At the tail of a small quadcopter a video antenna of about 7 g points backward on an SMA jack, and it has to stay aligned in flips and 10 g knocks while the pilot screws antennas on and off by hand. Two round posts stand 30.5 mm apart between decks 25 mm apart; measured up from the lower deck, each has a 5.8 mm shoulder ending at 9.1 mm, then a 5.08 mm band up to 16.1 mm, and is 5 mm above that. Midway between them the jack's axis lies at 13.5 mm; its flange is a hexagon 8 mm across flats and 2 mm thick, its 6.35 mm thread is 11 mm long, and a 2 mm nut and 4.5 mm of antenna thread must fit on it. The yearly need is 300.

Two posts and a jack between them make a bridge with a collar at each end. Sintered PA12 suits 300 a year, and its slight give allows a press fit.

The collars are 9.4 mm outside and 13 mm tall. They are reamed to 5.03 mm in one jig, which keeps their spacing true. They slide freely down the 5 mm part and grip the 5.08 mm band. Counterbores of 6.2 mm, 1.6 mm deep, then stop on the posts' shoulders, so height needs no measuring.

The bar between them is 4 mm thick. With the 2 mm nut it leaves 5 mm of the jack's thread, enough for the antenna's 4.5 mm. The jack's hole is 6.5 mm. Beside it two cheeks stand 8.3 mm apart and catch the hexagon's flats, so the jack cannot turn when an antenna is screwed on.

The model, in CadQuery:

```python
"""Antenna holder. z = 0 is its underside, 7.5 mm above the lower deck's upper face; the constants ending in _Z count from the ground, 12 mm below that face. The antenna points to +y."""

import cadquery as cq

BOTTOM_Z, BOTTOM_T = 3, 3
ARM_T = 4
PLATE_T = 2
ARM_Z = BOTTOM_Z + BOTTOM_T
DECK_Z = ARM_Z + ARM_T
POST_Z = DECK_Z + PLATE_T
SQUARE = 30.5  # between the axes of the two posts
POST_X = SQUARE / 2
SMA_CLEAR = 6.5
BREAK = 0.3
POST_FLANGE, POST_SEAT = (5.8, 0.8), 9.1  # the printed collars are pushed down to this shoulder of a black post
GUARD_GAP = 0.2
POST_COLLAR = 5.03
HOLDER_D, HOLDER_Z, HOLDER_H, HOLDER_T = 9.4, 19.5, 13, 4
CHEEK_W, CHEEK_GAP = 3, 0.15
SMA_AF = 8
SMA_NUT_T = 2
SMA_Z = 25.5
LOW = (True, True, False)


def both_sides(*points):
    return [(side * x, y) for x, y in points for side in (-1, 1)]


holder = (
    cq.Workplane("XY")
    .pushPoints(both_sides((POST_X, 0)))
    .circle(HOLDER_D / 2)
    .extrude(HOLDER_H)
    .union(cq.Workplane("XY").box(2 * POST_X, HOLDER_T, HOLDER_H, centered=LOW))
    .edges("|Z")
    .filter(lambda e: abs(abs(e.Center().y) - HOLDER_T / 2) < 0.01)
    .fillet(2)
)

cheeks = (  # two cheeks keep the jack from turning
    cq.Workplane("XY")
    .pushPoints(both_sides(((SMA_AF + CHEEK_W) / 2 + CHEEK_GAP, -(HOLDER_T + SMA_NUT_T) / 2)))
    .rect(CHEEK_W, SMA_NUT_T)
    .extrude(HOLDER_H)
)

holder = (
    holder.union(cheeks)
    .faces("<Z")
    .workplane(origin=(0, 0, 0))
    .pushPoints(both_sides((POST_X, 0)))  # the posts' shoulders stop in these counterbores
    .cboreHole(POST_COLLAR, POST_FLANGE[0] + 2 * GUARD_GAP, POST_Z + POST_SEAT - HOLDER_Z)
)
holder = (
    holder.edges("%CIRCLE")
    .filter(lambda e: abs(e.radius() - POST_COLLAR / 2) < 0.01)
    .edges("<Z")
    .chamfer(BREAK / 2)
)

holder = holder.cut(
    cq.Workplane("XZ", origin=(0, 0, SMA_Z - HOLDER_Z)).circle(SMA_CLEAR / 2).extrude(HOLDER_D, both=True)
)

result = holder
```
